The carriage's core: it ties guide blocks, ball nut and table together.

Datum: carriage centre, x toward the motor, heights from the bed.

- Four guide blocks, 27 wide, tops at 25, centres (±30, ±20), M3 threads on a 20 mm square. The blocks at −y are the reference.
- Ball nut: axis at 46, body 28 × 47, on a 16 mm screw that runs right through the part. Its flange, 48 round and 40 across flats, bears at x = 69. Six M5 on a 38 mm circle, at 0, 45, 135, 180, 225 and 315°.
- Table: underside at 73, M5 at (±12, ±7), 4 mm dowels at (0, ±8). Strip ramps: M3 at (±30.5, ±7).
- Slot above: 30 wide, heights 68.5 to 72.
- End stop: ring 38/30 on the screw axis, met at x = −69.
- Inside width: 67 up to height 40, then 59.
- Loads at height 90: 400 N down, 1,360 N along.
- 600 a year.

The nut must run parallel to the rails, or the screw bends at every pass. So everything is milled in one block of 6061, and the nut's bore is measured from the block seats.

A rib 3 mm deep under the slider bears on the reference blocks' sides and clears the other pair by 0.1 mm. The foot is 66 mm wide and 5 mm thick, over all four blocks.

The body is 34 mm wide, which leaves 3 mm beside the 28 mm bore. It widens to 48 mm over the last 16 mm, where the flange's outer screws need metal. The length of 138 mm meets the flange at one end and the end stop at the other.

A fin of 72 × 28 mm rises through the slot with 1 mm of air on each side. The inner block screws lie under the body, so 6 mm holes from the top reach them before the nut goes in.

The part in CadQuery (millimetres):

```python
"""Slider."""

from math import cos, radians, sin
import cadquery as cq

AXIS_Z = 46
LEAD_IN = 0.5  # chamfer of the nut bore's mouth and the rib's lower edges
PITCH = {3: 0.5, 4: 0.7, 5: 0.8, 6: 1.0}
CLEARANCE = {3: 3.4, 4: 4.5, 5: 5.5}
COUNTERBORE = {3: 6.0, 4: 7.5, 5: 9.4}
DOWEL_SUNK = 6
DOWEL_TIGHT = 3.98
SEAT_Z = 12
RAIL_Y = 20
BLOCK_W = 27
BLOCK_Z = (3, 13)
BLOCK_X = 30
BLOCK_HOLES = 20
NUT_D = 28
NUT_L = 57
NUT_FLANGE_D = 48
NUT_FLANGE_T = 10
NUT_CIRCLE = 38
NUT_ANGLES, NUT_THREAD = (0, 45, 135, 180, 225, 315), 11.5
CARRIAGE_Z = (73, 90)
TABLE_SCREWS = [(x, y) for x in (-12, 12) for y in (-7, 7)]
TABLE_DOWELS, TABLE_THREAD = [(0, -8), (0, 8)], 10.2
SLIDER_L, SLIDER_W, SLIDER_TOP, SLIDER_BORE = 138, 34, 66, 20
FOOT_W, FOOT_T, EAR_L, EAR_TAPER, EAR_R = 66, 5, 16, 10, 10
DATUM_H, DATUM_PLAY = 3, 0.1  # a rib under the slider bears on the master blocks' ground sides, and clears the others
FIN_L, FIN_W, FIN_R = 72, 28, 2  # the slider's fin, which rises through the slot
RAMP_SCREW_X = 30.5
RAMP_SCREW_Y = 7
RAMP_THREAD = 7


def polar(diameter, angles):
    return [(diameter / 2 * cos(radians(a)), diameter / 2 * sin(radians(a))) for a in angles]


BLOCKS = [(x, y) for x in (-BLOCK_X, BLOCK_X) for y in (-RAIL_Y, RAIL_Y)]
BLOCK_PATTERN = [(u * BLOCK_HOLES / 2, v * BLOCK_HOLES / 2) for u in (-1, 1) for v in (-1, 1)]
BLOCK_SCREWS = [(x + u, y + v) for x, y in BLOCKS for u, v in BLOCK_PATTERN]
SLIDER_Z = SEAT_Z + BLOCK_Z[1]
DATUM_Y = (BLOCK_W / 2 - RAIL_Y, RAIL_Y - BLOCK_W / 2 - DATUM_PLAY)
NUT_SCREWS = polar(NUT_CIRCLE, NUT_ANGLES)
NUT_SEAT_L = NUT_L - NUT_FLANGE_T + 1
RAMP_SCREWS = [(x, y) for x in (-RAMP_SCREW_X, RAMP_SCREW_X) for y in (-RAMP_SCREW_Y, RAMP_SCREW_Y)]
UP = (True, True, False)


def tapped(holes, size, depth):
    """Tapped holes at the points on the stack, each with its core drilled deeper."""
    return holes.cboreHole(size - PITCH[size], size, depth, depth + 3 * PITCH[size])


def level(z):
    """The plane at height z, looking up."""
    return cq.Workplane("XY", origin=(0, 0, z))


def slider_plan():
    """The slider's body from above: it widens to the nut's flange at the motor end."""
    end, side, ear = SLIDER_L / 2, SLIDER_W / 2, NUT_FLANGE_D / 2
    half = [(-end, side), (end - EAR_L - EAR_TAPER, side), (end - EAR_L, ear), (end, ear)]
    return half + [(x, -y) for x, y in reversed(half)]


rib = (
    cq.Workplane("XY", origin=(0, sum(DATUM_Y) / 2, SLIDER_Z - DATUM_H))
    .box(SLIDER_L, DATUM_Y[1] - DATUM_Y[0], DATUM_H, centered=UP)
    .faces("<Z")
    .edges("|X")
    .chamfer(LEAD_IN)
)
foot = level(SLIDER_Z).box(SLIDER_L, FOOT_W, FOOT_T, centered=UP)

ear_x = SLIDER_L / 2 - EAR_L
body = (
    level(SLIDER_Z)
    .polyline(slider_plan())
    .close()
    .extrude(SLIDER_TOP - SLIDER_Z)
    .edges("|Z")
    .filter(lambda e: abs(e.Center().x - (ear_x - EAR_TAPER)) < 1e-4)
    .fillet(EAR_R)
    .edges("|Z")
    .filter(lambda e: abs(e.Center().x - ear_x) < 1e-4)
    .fillet(FIN_R)
)
fin = (
    level(SLIDER_TOP)
    .box(FIN_L, FIN_W, CARRIAGE_Z[0] - SLIDER_TOP, centered=UP)
    .edges("|Z")
    .fillet(FIN_R)
)
slider = body.union(foot).union(rib).union(fin)

slider = slider.copyWorkplane(level(SLIDER_Z + FOOT_T)).pushPoints(BLOCK_SCREWS).hole(CLEARANCE[3], FOOT_T)

top = level(CARRIAGE_Z[0])
slider = (
    slider.copyWorkplane(top)
    .pushPoints([p for p in BLOCK_SCREWS if abs(p[1]) < RAIL_Y])
    .hole(COUNTERBORE[3], CARRIAGE_Z[0] - SLIDER_Z - FOOT_T)
)
slider = tapped(slider.copyWorkplane(top).pushPoints(TABLE_SCREWS), 5, TABLE_THREAD)
slider = tapped(slider.copyWorkplane(top).pushPoints(RAMP_SCREWS), 3, RAMP_THREAD)
slider = slider.copyWorkplane(top).pushPoints(TABLE_DOWELS).hole(DOWEL_TIGHT, DOWEL_SUNK + 1)

motor_end = cq.Workplane("YZ", origin=(SLIDER_L / 2, 0, AXIS_Z))
slider = (
    slider.copyWorkplane(motor_end)
    .hole(NUT_D, NUT_SEAT_L)  # H7 for the SFU1610 nut, within 0.02 of the block seats and the rib
    .faces(">X")
    .edges("%CIRCLE")
    .chamfer(LEAD_IN)
)
slider = slider.copyWorkplane(motor_end).hole(SLIDER_BORE, SLIDER_L)
slider = tapped(slider.copyWorkplane(motor_end).pushPoints(NUT_SCREWS), 5, NUT_THREAD)

result = slider
```
